A battery pack rides on the back of a towed ball machine. It has to stay put over kerbs and come out without tools.

- Datum: mid-width, ground, and the mounting plane; depth counts outward from that plane.
- Pack: 73 mm wide, 69 mm deep, 138 mm high, 1.4 kg, standing on z = 116. Two rails keep its face 2.6 mm off whatever lies behind it.
- It slides in from outside. Its lead leaves the top 14 mm from the outer face, in an 11 mm boss.
- Mounting: four M4 button screws, heads 2.2 mm high, at x ±14, z 144 and 244. Each goes through a pad that holds the mounting plane 2 mm off the panel; the strap, 1.5 mm thick, passes between the pads.
- A 38 mm hook-and-loop strap passes behind the holder at z 199 and closes round the pack.
- Allow five times the pack's weight, 70 N, for jolts.
- Keep it light. 2,000 a year, outdoors.

The strap closes one side, so the holder must stop the pack on the other five. A single sheet does that: a back, a shelf, a roof and two wings, laser-cut and bent from 2 mm aluminium 5052-H32. Steel would weigh about three times as much, and a moulding would need its own tool.

The shelf takes the load. With the pack's middle 33 mm out from the bend, 70 N x 33 mm over 37 mm³ gives 62 MPa, about a third of the 193 MPa that this alloy yields at in its H32 temper. The back is bent harder, at the lower screws, where the two holes leave 47 mm of its width: 70 N x 35.5 mm over 31.3 mm³ gives 79 MPa, about two fifths of the yield.

The wings are 60 mm high and centred on the strap, with 0.3 mm of play at each side of the pack. The roof leaves 0.5 mm above it and ends 7.5 mm before the lead's boss, so the pack slides in with its lead attached. Shelf and roof are 56 mm wide, narrow enough to be bent between the finished wings. Their outer corners have an 8 mm radius.

The part in build123d (millimetres):

```python
"""Battery holder. Back, shelf, roof and wings hold the battery five ways, the strap the sixth.

x = 0 is mid-width and z = 0 the ground; the mounting plane lies at y = 159.5, and depth counts toward +y.
"""

import math
from build123d import *

FRAME_Y = 155
PANEL_T = 2.5
PANEL_PAD = 2
HOLDER_SCREWS = [(x, z) for x in (-14, 14) for z in (144, 244)]  # x, z: below and above the strap
HOLDER_T, HOLDER_Z, BATTERY = 2, 114, (73, 69, 138)
HOLDER_Y, HOLDER_WING = FRAME_Y + PANEL_T + PANEL_PAD, (60, 26)  # its back; the wings' height and reach
STRAP_Z = 199


def outline(points, radius=0):
    """A face in the XY plane; a point's third number is its own corner radius."""
    area = sum(a[0] * b[1] - b[0] * a[1] for a, b in zip(points, [*points[1:], points[0]]))
    face = Face(Wire.make_polygon([p[:2] for p in (points if area > 0 else points[::-1])]))
    for x, y, *own in points:
        if r := own[0] if own else radius:
            face = face.fillet_2d(r, [face.vertices().sort_by_distance((x, y, 0))[0]])
    return face


def mirrored(points):
    """A symmetric outline from its +x half."""
    return [*points, *((-x, *rest) for x, *rest in reversed(points))]


def bend_of(edge, angle, t, radius=None):
    """The axis of a bend up (or down) along the x axis of the plane edge, whose y points off the sheet, and the flange's plane."""
    r = radius or t
    axis = Axis(edge.from_local_coords((0, 0, t + r if angle > 0 else -r)), edge.x_dir * math.copysign(1, angle))
    origin = axis.position + (edge.origin - axis.position).rotate(Axis((0, 0, 0), axis.direction), abs(angle))
    return axis, Plane(origin, edge.x_dir, edge.z_dir.rotate(Axis((0, 0, 0), axis.direction), abs(angle)))


def bend(edge, width, angle, t, radius=None):
    """Bends the sheet, and gives the flange's plane."""
    axis, plane = bend_of(edge, angle, t, radius)
    revolve(Face(Wire.make_polygon([edge.from_local_coords((x * width / 2, 0, z)) for x, z in ((-1, 0), (1, 0), (1, t), (-1, t))])), axis, abs(angle))
    return plane


def edge_of(plane, at, way):
    """The plane for a bend at a point of a sheet's plane, where the sheet ends in the direction way (degrees)."""
    return Plane(plane.location * Pos(*at) * Rot(0, 0, way - 90))


def flange(plane, width, length, t, radius=3):
    """A plain flange with round outer corners."""
    extrude(plane * outline(mirrored([(width / 2, 0), (width / 2, length, radius)])), t)


def pierce(d, *places, depth=8):
    """Round holes through a thin wall, at planes or locations."""
    with Locations(*places):
        Cylinder(d / 2, depth, mode=Mode.SUBTRACT)


REAR = Rot(-90, 0, 0)


def on_rear(x, z, y=FRAME_Y):
    """A place on the upright plane at y, with z pointing out of the machine."""
    return Pos(x, y, z) * REAR


t, back = HOLDER_T, Plane((0, HOLDER_Y, 0), (-1, 0, 0), (0, 1, 0))
half, low, high, shelf_w = BATTERY[0] / 2 + 0.3 - t, HOLDER_Z + 2 * t, HOLDER_Z + BATTERY[2] + 0.5, 56
wing = [STRAP_Z + s * HOLDER_WING[0] / 2 for s in (-1, 1)]
with BuildPart() as holder:
    extrude(back * outline(mirrored([(shelf_w / 2, low), (shelf_w / 2, wing[0]), (half, wing[0]), (half, wing[1]), (shelf_w / 2, wing[1]), (shelf_w / 2, high)])), t)
    for z, way, reach in ((low, -90, BATTERY[1] - 8), (high, 90, 40)):
        flange(bend(edge_of(back, (0, z), way), shelf_w, 90, t), shelf_w, reach, t, 8)
    for s in (-1, 1):
        flange(bend(edge_of(back, (s * half, STRAP_Z), 90 - 90 * s), HOLDER_WING[0], 90, t), *HOLDER_WING, t, 8)
    pierce(4.5, *(on_rear(*p, HOLDER_Y) for p in HOLDER_SCREWS))

result = holder.part
```
